A grinder's cross-feed handwheel idles on two 17 x 30 x 7 mm ball bearings while the feed screw inside it turns at up to 250 rpm, and this part keeps the bearings on the screw's end against a light spring without dragging the wheel round. The screw's end is 17 mm in diameter, tapped M8 and level with the outer bearing's face; measured outward from there the wheel's hub ends at 1 mm, its bearing bore is 30 mm, and the bearing's inner ring is 21 mm across. An operator may pull the wheel with 200 N, coolant mist and grit settle on it, and the yearly need is 300.

It turns with the screw, so it may touch only the screw and the bearing's inner ring. A flat disc wide enough to cover the bearing would meet the hub, which stands 1 mm proud of the screw's end.

I therefore turn it from C45 bar with a step. The collar is 20.5 mm across, just inside the 21 mm ring, and 2 mm high, which leaves 1 mm between flange and hub. It rests on about 103 mm² of the ring, so a pull of 200 N gives 1.9 MPa.

The flange is 34 mm across and laps the 30 mm bearing bore by 2 mm all round, which shields the bearings from grit. With the collar it is 5 mm thick under the screw's head, and the 8.5 mm hole clears an M8 screw. The steel is blackened.

CAD program (CadQuery, mm):

```python
"""Handwheel washer. Its collar bears on the screw's end and, of the bearing, on the inner ring only.

The screw's end lies at z = 35, and z points outward.
"""

import cadquery as cq

IDLER_BEARING = (17, 30, 7)
WASHER_Z = (35, 37, 40)

result = (
    cq.Workplane("XY", origin=(0, 0, WASHER_Z[0]))
    .circle((IDLER_BEARING[0] + 3.5) / 2)
    .circle(8.5 / 2)
    .extrude(WASHER_Z[1] - WASHER_Z[0])
    .union(
        cq.Workplane("XY", origin=(0, 0, WASHER_Z[1]))
        .circle(34 / 2)
        .circle(8.5 / 2)
        .extrude(WASHER_Z[2] - WASHER_Z[1])
    )
)
```
